- Closes the top of a wagon's hollow neck over the steering chain and gears, and comes off when the chain is oiled or joined.
- Datum: the upper end of the neck's sloping top, on its centre line; lengths run down the slope.
- Two openings to cover: one from 0 to 115 mm, over the full 256 mm between the neck's sides, and a window from 290 to 515 mm, 150 wide.
- Around them lies 8 mm steel plate, thick enough for threads, flush with the sides' upper edges. The neck is 280 mm wide outside.
- Another cover, level and 3 mm thick, ends at 0. From there the neck's top slopes down at 13.6°, and it bends at 617.
- Dust, rain and hosing; no load but a hand or a knee.
- One per wagon, 30 a year.

Two openings could have two lids, but one plate over both means one part to remove and no joint between them for water to enter.

It is flat 3 mm S235, laser cut and painted, with a bent strip welded under its front edge. It starts at 4 mm, just clear of the neighbouring cover, and ends at 585, on the flat before the bend. At 288 mm wide it overhangs each side of the neck by 4 mm, so water drips off past the seam.

Six M6 screws hold it, in 6.6 mm holes at 145, 335 and 525 mm, 100 mm either side of the middle. All of them lie on the solid plate. The first pair stands just behind the front opening and the last just behind the window. With 200 mm or less between screws, 3 mm sheet stays down without folded edges.

The rear corners are rounded to 60 mm, so they don't catch clothes or hoses. There is no gasket: the cover sheds water but isn't sealed.

The flat plate alone would leave the first 4 mm of the front opening bare: a slot 256 mm long, through which rain and hosing run in over the gears. The strip closes it from below. It is of the same 3 mm sheet, 254 x 39 mm, and reaches 15 mm forward under the level cover. An unbroken seam joins it to this cover's front edge, for which the 4 mm leave room. On top of the joint, the strip would have its open edge toward the water that comes off the level cover.

The strip is bent by 12°, a little less than the slope, so its lip rises toward the front and ends 0.4 mm under the level cover. Water that falls into the slot runs back to the seam, and along it to the neck's sides. The lip stands only 0.5 mm higher than the seam, though, so under a hose some water can still get over it and drip in above the gears. The strip needs 1 mm of play at each end, and there some water still gets in, but it runs down the inside of the neck's sides and not over the gears.

To come off, the cover first slides 20 mm down the slope, until the strip is clear of the level cover. The 32 mm between its end and the bend leave room for that.

The part in FreeCAD (millimetres):

```python
"""Chain cover."""

import FreeCAD as App
import Part
from FreeCAD import Vector

NECK_HALF = 140
COVER_T = 3
CHAIN_COVER, CHAIN_SCREWS = (4, 585), [(x, y) for x in (145, 335, 525) for y in (-100, 100)]
STRIP_HALF, STRIP_EDGE = 127, [(24, 0), (4, 0), (-15, -4.04), (-14.38, -6.97), (4.32, -3), (24, -3)]  # between the neck's sides; its section in (x, z), bent by 12 degrees


def make_chain_cover():
    """A strip under its front edge, welded on with an unbroken seam, catches the water at the joint with the level cover."""
    (front, rear), half = CHAIN_COVER, NECK_HALF + 4
    cover = Part.makeBox(rear - front, 2 * half, COVER_T, Vector(front, -half, 0))
    corners = [e for e in cover.Edges if e.BoundBox.ZLength > COVER_T / 2 and e.CenterOfMass.x > rear - 1]
    cover = cover.makeFillet(60, corners)
    cover = cover.cut([Part.makeCylinder(6.6 / 2, COVER_T + 2, Vector(x, y, -1)) for x, y in CHAIN_SCREWS])

    points = [Vector(x, -STRIP_HALF, z) for x, z in STRIP_EDGE]
    strip = Part.Face(Part.makePolygon(points + points[:1])).extrude(Vector(0, 2 * STRIP_HALF, 0))
    return cover.fuse(strip).removeSplitter()


result = make_chain_cover()
Part.show(result)
```
